This upright wall crosses an underwater vehicle and ties its deck, side frames and two vertical thrusters together. Datum: y = 0 at mid-width, z = 0 at the skids; both sides alike.
- Deck underside at z 362.5, M6 screws at y ±32.
- Side frames' inner faces at y ±285, M6 screws at z 140 and 185.
- Thruster axes pass through (±162, 234), 35° from vertical, lower end inward. Each thruster's mounting plate needs a face parallel to its axis, 115 mm inboard, centred at (±67.8, 300), with two M6 screws 44 mm apart along it.
- Around (±162, 234) the duct is 177 mm wide and 66 long. The 80 mm motor reaches 142 mm down the axis, its plug 30 more plus 15 to pull. The motor tips up to 2°.
- Passing through: a 120 mm tube at z 212 and an 11 mm cable at z 319, both at y 0. One clamp holds the tube further aft; its front end rests in this wall. A 14 mm rod crosses at z 30.
- The lifting eye's screw hangs under the deck at y 0, in this wall's way: a 30 mm washer and a 16 mm head, down to z 350.
- 140 N along each axis, either way. Sea water.
- 30 a year.

Each thruster's 140 N acts 115 mm from its mounting face, which makes 16 N m, or about 370 N on each of two screws 44 mm apart. A 15 mm polypropylene plate takes that in its own plane, doesn't corrode and weighs less than sea water. It is routed, so the odd outline needs no tooling.

All ten screws enter the edges. Threads in the plastic would strip, so each screw meets a barrel nut in a cross hole 25 mm in from the edge.

The outline follows the thrusters. A central spine carries the two sloping faces, and arms pass below the ducts and motors to the side frames, with room to pull the plugs. A tipping motor moves most at its nose, so the spine stands back nearly 6 mm there. The tube gets a 121 mm hole. A 36 mm wide notch, open at the top, takes the cable and clears the lifting screw's washer by 3 mm a side. The lower edge at z 40 clears the rod by 3 mm.

CAD program (build123d, mm):

```python
"""Bulkhead, drawn lying flat: x is the vehicle's y, y is its height z, and the plate's thickness runs along z."""

import functools
import math
from build123d import *

PLATE = 15
HALF_WIDTH = 300
INNER = HALF_WIDTH - PLATE
EDGE_R = 3
UPPER_Z, LOWER_Z = 370, 30  # middle planes of the decks
DECK_UNDER = UPPER_Z - PLATE / 2
FLOOR = LOWER_Z + PLATE / 2
UPPER_SCREWS, BOW_SCREWS, STERN_SCREWS = (-370, -126, 165, 364), (89, 250), (-362, -299)
BULKHEAD_X, BULKHEAD_SCREWS, BULKHEAD_TIES = 12, (140, 185), 32
BEAM_SCREW = 330
BEAM_TIES = 110
LAMP_SCREWS = [(243, 196), (254, 330)]
CLEAR = {3: 3.4, 4: 4.5, 5: 5.5, 6: 6.6, 10: 11}
RECESS_D = 15
RECESS = 5
BARREL_H = 12
BARREL_HOLE = 9.9
BARREL_IN = 25
EDGE_HOLE = 7
EDGE_DEPTH = 39
BARREL_DEPTH = (PLATE + BARREL_H) / 2  # a nut is pushed to the floor of its hole, where its thread meets the screw, and stays there
UMBILICAL_Z = 319
UMBILICAL_WAY = 36
PLUG_H = 30
MOTOR_OD = 80
MOTOR_LEN = 97
NOSE_H = 10
NOZZLE_Z = -35
FOOT_H = 100
VERTICAL_DUCT, VERTICAL_LEAN = (1, 162, 234), 35
HANGER, HANGER_SCREWS = (78, 60), 22
NOSE_SWING = 4  # thrust tips a vertical motor's nose toward the bulkhead's spine, which stands back by this much more there
POD_OD = 120
POD_Z = 212
SADDLE_SCREWS = 70
SADDLE_FEET = 50
CLAMP_GAP = 1
FLIP = Rot(180, 0, 0)


def outline(corners, radius=0, inset=0, plane=Plane.XY):
    """A polygon of corners (x, y) or (x, y, radius)."""
    with BuildSketch() as sketch:
        with BuildLine():
            Polyline(*[c[:2] for c in corners], close=True)
        make_face()
        for x, y, *own in corners:
            if r := own[0] if own else radius:
                fillet(sketch.vertices().sort_by_distance((x, y, 0))[0], r)
        if inset:
            offset(amount=-inset)
    face = sketch.sketch.faces()[0]
    return plane * (face if face.normal_at().Z > 0 else -face)


def both_hands(half):
    """An outline that is symmetric about y, from its right half."""
    return half + [(-x, y, *r) for x, y, *r in reversed(half)]


def pairs(points):
    return [(x, s * y) for x, y in points for s in (-1, 1)]


def half_section(corners):
    """The half section of a turned piece, from corners (diameter, z) or (diameter, z, chamfer)."""
    flat, points = [Vector(c[0] / 2, c[1]) for c in corners], []
    for k, corner in enumerate(corners):
        neighbours = (flat[k - 1], flat[(k + 1) % len(flat)])
        points += [flat[k] + (n - flat[k]).normalized() * corner[2] for n in neighbours] if corner[2:] else [flat[k]]
    return outline([(p.X, p.Y) for p in points], plane=Plane.XZ)


@functools.cache
def drilled(d, depth):
    """A blind hole below z = 0, with the drill's point."""
    with BuildPart() as hole:
        revolve(half_section([(0, 1), (d, 1), (d, -depth), (0, -depth - 0.3 * d)]), Axis.Z)
    return hole.part


def on(z, points, down=False):
    """Places on a face at z, which looks up or down."""
    return [Pos(x, y, z) * (FLIP if down else Pos()) for x, y in points]


def edge_place(x, y, inward):
    """Where a screw enters a plate's edge; inward is the screw's heading in degrees."""
    return Pos(x, y, PLATE / 2) * Rot(0, 0, inward + 180) * Rot(0, 90, 0)


def barrel_at(x, y, inward):
    return x + BARREL_IN * math.cos(math.radians(inward)), y + BARREL_IN * math.sin(math.radians(inward))


def to_frames(xs):
    return [(x, s * INNER, -90 * s) for x in xs for s in (-1, 1)]


def thruster_frame(duct, nose, foot):
    """A thruster by the middle of its duct, and the ways that its nose and its foot point."""
    return Location(Plane(Vector(duct) - nose * NOZZLE_Z, x_dir=foot.cross(nose), z_dir=nose))


Y = Vector(0, 1, 0)
Z = Vector(0, 0, 1)
SIDES = {"starboard": -1, "port": 1}
VERTICAL_THRUSTERS = {side: thruster_frame((VERTICAL_DUCT[0], s * VERTICAL_DUCT[1], VERTICAL_DUCT[2]), *(way.rotate(Axis.X, -s * VERTICAL_LEAN) for way in (-Z, Y * -s))) for side, s in SIDES.items()}
HANGER_POINTS = pairs([(BULKHEAD_X - VERTICAL_DUCT[0], HANGER_SCREWS)])


def by_thruster(y, z, *more):
    """A point of the bulkhead, from the y and z of the vertical thruster that stands in it."""
    return (*tuple((VERTICAL_THRUSTERS["port"] * Pos(0, y, z)).position)[1:], *more)


EDGE_JOINTS = {
    "Upper deck": to_frames(UPPER_SCREWS), "Bow deck": to_frames(BOW_SCREWS), "Stern deck": to_frames(STERN_SCREWS),
    "Bulkhead": [(s * x, z, 90 + s * turn) for x, z, turn in (*[(INNER, z, 90) for z in BULKHEAD_SCREWS], (BULKHEAD_TIES, DECK_UNDER, 180),
                                                              *[by_thruster(FOOT_H + PLATE, NOZZLE_Z + z, 90 - VERTICAL_LEAN) for _, z in HANGER_POINTS]) for s in (-1, 1)],
    "Stern beam": [j for s in (-1, 1) for j in ((s * INNER, BEAM_SCREW, 90 + 90 * s), (s * BEAM_TIES, DECK_UNDER, -90), (s * SADDLE_SCREWS, POD_Z + CLAMP_GAP / 2, 90))],
    "Pod saddle": [j for s in (-1, 1) for j in ((s * SADDLE_SCREWS, -CLAMP_GAP / 2, -90), (s * SADDLE_FEET, FLOOR - POD_Z, 90))],
    "Lamp bracket": [(0, 0, 0), (0, math.dist(*LAMP_SCREWS), 0)]}


def plate(shape, name=None, holes=(), recessed=(), rounded=False):
    """A routed frame plate with its screw holes, recesses and barrel-nut joints."""
    joints = EDGE_JOINTS.get(name, [])
    with BuildPart() as part:
        extrude(shape, PLATE)
        if rounded:
            fillet(part.edges().group_by(Axis.Z)[-1] + part.edges().group_by(Axis.Z)[0], EDGE_R)
        if holes:
            with Locations(on(PLATE, holes)):
                Hole(CLEAR[6] / 2)
        if recessed:
            with Locations(on(PLATE, recessed)):
                CounterBoreHole(CLEAR[6] / 2, RECESS_D / 2, RECESS)
        if joints:
            with Locations(on(PLATE, [barrel_at(*j) for j in joints])):
                Hole(BARREL_HOLE / 2, BARREL_DEPTH)
            with Locations([edge_place(*j) for j in joints]):
                add(drilled(EDGE_HOLE, EDGE_DEPTH), mode=Mode.SUBTRACT)
    return part.part


low, high, keel, notch = 120, 222, 40, UMBILICAL_Z - 8
motor, nose, hanger = MOTOR_OD / 2 + 2, MOTOR_LEN + NOSE_H, FOOT_H + PLATE
plug = nose + PLUG_H + 15
arm = [(122, keel, 60), (205, low, 30), (INNER, low), (INNER, high), (262, high, 6), by_thruster(-98, 8, 10), by_thruster(-motor - 6, 30, 20), by_thruster(-motor - 6, nose + 4, 10), by_thruster(-18, plug, 10)]
spine = [by_thruster(18, plug, 10), by_thruster(motor + NOSE_SWING, nose + 4, 10), by_thruster(motor, 1, 40), by_thruster(hanger, 1, 6), by_thruster(hanger, NOZZLE_Z - HANGER[1] / 2 - 4, 6)]
with BuildSketch() as shape:
    add(outline(both_hands([*arm, *spine, (spine[-1][0], DECK_UNDER), (UMBILICAL_WAY / 2, DECK_UNDER), (UMBILICAL_WAY / 2, notch, 12)])))
    with Locations((0, POD_Z)):
        Circle(POD_OD / 2 + 0.5, mode=Mode.SUBTRACT)

result = plate(shape.sketch, "Bulkhead")
```
